Each motor has two terminal boxes and both take this cover, so the year's need is 5,000. The box's rim is 88.5 mm square with 7 mm corners. It is 3 mm wide on two sides; on the other two it is 6.7 mm wide over the middle 76 mm. A 1.5 mm rubber gasket, 4.5 mm wide, lies on the rim and should be squeezed by 20%, no more. Four M4 x 20 socket screws go into the box on a 76 mm square. Wires inside rise 6 mm above the rim, and the cover may stand 31 mm above it. An electrician may put it on in any of four directions. On one of the two, a 70 x 36 mm rating plate is glued on top. Dust and splashing water, IP54. One box holds terminals at 390 V, the other at 230 V; both boxes are earthed, and their screw threads are free of paint.

At 5,000 a year a thin shell with stops and screw ears is a job for die casting, here in A380, used as cast and painted.

The cover is 93 mm square and 17 mm high. A skirt drops over the rim, and 2 mm above the skirt's edge a ledge presses on the gasket. To limit the squeeze, eight ribs inside reach 1.2 mm below that ledge and stop on metal when the 1.5 mm gasket has lost 20%. Only the rim's two wide sides can meet them, so each side of the lid has a pair: four ribs always land, whichever way it is turned.

The screws set the ribs' length. At the usual 3 Nm the four screws pull about 15 kN, and four ribs of 4 x 1.8 mm would offer 28 mm²: some 540 MPa, less the little that the gasket takes, where A380 yields at about 160. They would crush and let the gasket be squeezed too far. So each rib is 18 mm long, which gives 129 mm² and 116 MPa, and leaves something for a screw that is tightened harder.

Walls are 2.5 mm, which leaves about 14 mm of height above the rim for wires. The crown is flat enough for the rating plate. Ears at the corners carry the screws, whose heads sink 4 mm and finish flush. Painted all over, the lid would be cut off from earth by paint and gasket, and a loose live wire could make it dangerous to touch. The four seats under the heads, 8.6 mm across, are therefore masked from the paint, so that the screws bond the lid to the box.

CAD program (CadQuery, mm):

```python
"""Lid. z = 0 is the skirt's lower edge, 0.8 mm below the box's rim once the lid is screwed down; z points up."""

import math
import cadquery as cq

BOX_W = 88.5
BOX_H = 42
BOX_R = 7
LID_W, LID_H, LID_R, LID_SKIRT, LID_CROWN_W, LID_SCREWS, LID_SINK_D, LID_SINK = 93, 17, 8.5, 5, 83, 76, 8.6, 4
LID_LEDGE, LID_WALL = 2, 2.5
LID_GASKET_T = 1.5
SQUEEZE = 0.2
LID_STOP = (18, 1.8)  # so long that the screws' pull doesn't crush the four that land
LID_STOP_PLACE = (22, 38.6)
LID_Z = BOX_H + LID_GASKET_T * (1 - SQUEEZE) - LID_LEDGE
CLEAR = {3: 3.4, 4: 4.5, 5: 5.5, 8: 9}


def corners_of(length, width):
    return [(-length / 2, -width / 2), (length / 2, -width / 2), (length / 2, width / 2), (-length / 2, width / 2)]


LID_HOLES = corners_of(LID_SCREWS, LID_SCREWS)


def rounded(length, width, radius):
    return cq.Sketch().rect(length, width).vertices().fillet(radius).reset()


def square(width, radius, z):
    return cq.Workplane("XY", origin=(0, 0, z)).placeSketch(rounded(width, width, radius))


def cones(bottom_r, top_r, height, z):
    """Upright cones at the lid's screws, standing on z."""
    cone = cq.Solid.makeCone(bottom_r, top_r, height)
    return cq.Workplane("XY", origin=(0, 0, z)).pushPoints(LID_HOLES).eachpoint(lambda loc: cone.moved(loc), True)


crown, edge = LID_CROWN_W / 2, LID_W / 2 - 0.2
lid = square(LID_CROWN_W, 5, LID_SKIRT - 1).extrude(LID_H - LID_SKIRT + 1, taper=2)
lid = lid.faces(">Z").edges().fillet(3)
lid = lid.union(square(LID_W, LID_R, 0).extrude(LID_SKIRT, taper=1.5))

ear_outline = (
    cq.Sketch()
    .polygon([(20, crown - 4), (crown - 4, 20), (edge, 36.5), (edge, edge), (36.5, edge), (20, crown - 4)])
    .vertices("(>X or >Y) exc >(1,1,0)")
    .fillet(4)
    .reset()
    .vertices(">(1,1,0)")
    .fillet(LID_R - 0.2)
    .reset()
)
ear = cq.Workplane("XY", origin=(0, 0, LID_SKIRT)).placeSketch(ear_outline).extrude(LID_H - LID_SKIRT, taper=1)
for i in range(4):
    lid = lid.union(ear.rotate((0, 0, 0), (0, 0, 1), 90 * i))

# the screws' seats, masked from the paint to bond the lid to the box
lid = lid.cut(cones(LID_SINK_D / 2, LID_SINK_D / 2 + 0.3, LID_SINK, LID_H - LID_SINK))

# Skirt, gasket ledge and room
lid = lid.cut(square(BOX_W + 0.9, BOX_R + 0.4, 0).extrude(LID_LEDGE, taper=5))
room_w = LID_CROWN_W - 2 * LID_WALL + 0.2
mouth = (
    cq.Sketch()
    .rect(room_w, room_w)
    .push(LID_HOLES)
    .circle(6.2, mode="s")
    .reset()
    .clean()
    .vertices()
    .fillet(2)
    .reset()
)
room = (
    cq.Workplane("XY", origin=(0, 0, LID_LEDGE))
    .placeSketch(mouth)
    .extrude(LID_H - LID_WALL - LID_LEDGE, taper=2.5)
    .faces(">Z")
    .edges()
    .fillet(1)
)
lid = lid.cut(room)

# ribs that stop on the box's rim, whichever way the lid is turned
stop_h = LID_H - LID_WALL
grow = stop_h * math.tan(math.radians(2))
stop = (
    cq.Workplane("XY", origin=(0, 0, BOX_H - LID_Z))
    .placeSketch(
        rounded(*LID_STOP, 0.5),
        rounded(LID_STOP[0] + 2 * grow, LID_STOP[1] + 2 * grow, 0.5 + grow).moved(cq.Location(cq.Vector(0, 0, stop_h))),
    )
    .loft(ruled=True)
)
for i in range(4):
    for x in (LID_STOP_PLACE[0], -LID_STOP_PLACE[0]):
        lid = lid.union(stop.translate((x, LID_STOP_PLACE[1], 0)).rotate((0, 0, 0), (0, 0, 1), 90 * i))

lid = lid.cut(cones(CLEAR[4] / 2 + 0.45, CLEAR[4] / 2, LID_H - LID_SINK - LID_LEDGE, LID_LEDGE))

result = lid
```
